Model builders hook their pushrods to this arm on top of a servo. Heights are from the top of the servo's case.
- Output spline: steel, 3.9 mm diameter, from 0.3 to 3.5, with 15 round flutes of 1.0 mm on a 4.55 mm circle.
- Retaining screw: M2 x 5, head 6.0 mm across and 1.3 high, into a thread that starts at 3.5 and is 3.5 deep.
- Pushrod: 0.9 mm wire, at least 6.5 mm from the axis.
- Torque 0.24 N m at stall, in both directions.
- It comes off by hand, has no play on the spline, and can be set within 5° of any wanted angle.
- Arm and screw together stay below 10 mm.
- 20,000 a year.

Fifteen teeth alone give steps of 24°. Four identical arms at 90° bring that down to 6°, so some arm always lies within 3° of the wanted angle.

Unfilled PA6 is tough and gives a little, which suits a socket that is a light push fit on the flutes. Injection moulding forms the spline at no extra cost. About 2.4 mm of full engagement puts 240 / 1.86 = 129 N on some 6.3 mm² of tooth flank, or 20 MPa.

The pushrod holes are 1.0 mm, at 7.3 mm radius, where the pull is 33 N. The arms are 4.2 mm wide and 1.6 thick, so bending at the hub is 33 x 3.0 / 4.7 = 21 MPa. The 8.6 mm hub starts 0.5 mm above the case and has 1° of draft. A shallow recess centres the screw head over 2.2 mm of solid plastic.

The model, in FreeCAD:

```python
"""Horn, built up from the hub's underside, which lies 0.5 above the top of the servo's case.

hub_bottom, spline_top and horn_top count from the underside of that case, 21.5 below its top.
"""

import math

import FreeCAD as App
import Part
from FreeCAD import Vector

small_r = 0.2
seam_r = 0.1
lead_in = 0.2
horn_span, arm_width, arm_thick, arm_root_r, horn_edge_r = 18.6, 4.2, 1.6, 0.4, 0.4
hub_d, hub_bottom, horn_top, hub_draft = 8.6, 22.0, 27.5, 1.0
rod_hole_d, rod_hole_r = 1.0, 7.3
horn_screw_head_d = 6.0
horn_screw_sink = 0.3
horn_screw_clear_d = 2.2
spline_d = 3.9
spline_root_d = 3.55
spline_top = 25.0
spline_grip = 0.015
spline_teeth, flute_d = 15, 1.0
ORIGIN, UP = Vector(0, 0, 0), Vector(0, 0, 1)


def polar(r, angle):
    return Vector(r * math.cos(angle), r * math.sin(angle), 0)


def top_edges(part):
    return [e for e in part.Edges if abs(e.CenterOfMass.z - part.BoundBox.ZMax) < 0.01]


def bottom_edges(part):
    return [e for e in part.Edges if abs(e.CenterOfMass.z - part.BoundBox.ZMin) < 0.01]


def cross_outline():
    """Four round-ended arms on the hub's circle, with their roots rounded."""
    hub_r, half = hub_d / 2, arm_width / 2
    end_x = horn_span / 2 - half
    root_angle = math.asin((half + arm_root_r) / (hub_r + arm_root_r))
    root = polar(hub_r + arm_root_r, root_angle)
    on_hub = polar(hub_r, root_angle)
    on_root = root + polar(arm_root_r, root_angle / 2 - 0.75 * math.pi)
    on_arm = Vector(root.x, half, 0)

    def below(p):
        return Vector(p.x, -p.y, 0)

    arm = [
        Part.Arc(below(on_hub), below(on_root), below(on_arm)).toShape(),
        Part.LineSegment(below(on_arm), Vector(end_x, -half, 0)).toShape(),
        Part.Arc(Vector(end_x, -half, 0), Vector(horn_span / 2, 0, 0), Vector(end_x, half, 0)).toShape(),
        Part.LineSegment(Vector(end_x, half, 0), on_arm).toShape(),
        Part.Arc(on_arm, on_root, on_hub).toShape(),
        Part.Arc(on_hub, polar(hub_r, math.pi / 4), polar(hub_r, math.pi / 2 - root_angle)).toShape(),
    ]
    return Part.Wire([edge.rotated(ORIGIN, UP, 90 * k) for k in range(4) for edge in arm])


def flutes(depth):
    """The spline's round flutes, which leave a tooth on +X."""
    flute = Part.makeCylinder((flute_d + spline_grip) / 2, depth, Vector((spline_root_d + flute_d) / 2, 0, 0))
    return [flute.rotated(ORIGIN, UP, (k + 0.5) * 360 / spline_teeth) for k in range(spline_teeth)]


def socket(depth):
    """The horn's socket is a light push fit on the spline, so that it has no backlash and comes off by hand."""
    # The cylinder's seam is turned into a flute
    core = Part.makeCylinder(spline_d / 2, depth).rotated(ORIGIN, UP, 180 / spline_teeth)
    return core.cut(flutes(depth))


height = horn_top - hub_bottom
hub_height = height - arm_thick

# Four arms on the hub
cross = Part.Face(cross_outline()).translated(Vector(0, 0, hub_height))
horn = cross.extrude(Vector(0, 0, arm_thick))
horn = horn.makeFillet(horn_edge_r, top_edges(horn))
hub_bottom_r = hub_d / 2 - hub_height * math.tan(math.radians(hub_draft))
hub = Part.makeCone(hub_bottom_r, hub_d / 2, hub_height)
horn = horn.fuse(hub).removeSplitter()
horn = horn.makeFillet(small_r, bottom_edges(horn))

# Seat for the screw, and a pushrod hole in each arm
horn = horn.cut(Part.makeCylinder(horn_screw_clear_d / 2, height))
horn = horn.cut(
    Part.makeCylinder(horn_screw_head_d / 2 + seam_r, horn_screw_sink, Vector(0, 0, height - horn_screw_sink))
)
for k in range(4):
    horn = horn.cut(Part.makeCylinder(rod_hole_d / 2, height, polar(rod_hole_r, k * math.pi / 2)))

# Splined socket with a lead-in
horn = horn.cut(socket(spline_top - hub_bottom))
horn = horn.cut(Part.makeCone(spline_d / 2 + lead_in / 2, spline_root_d / 2 - lead_in / 2, 2 * lead_in))

result = horn
Part.show(result)
```
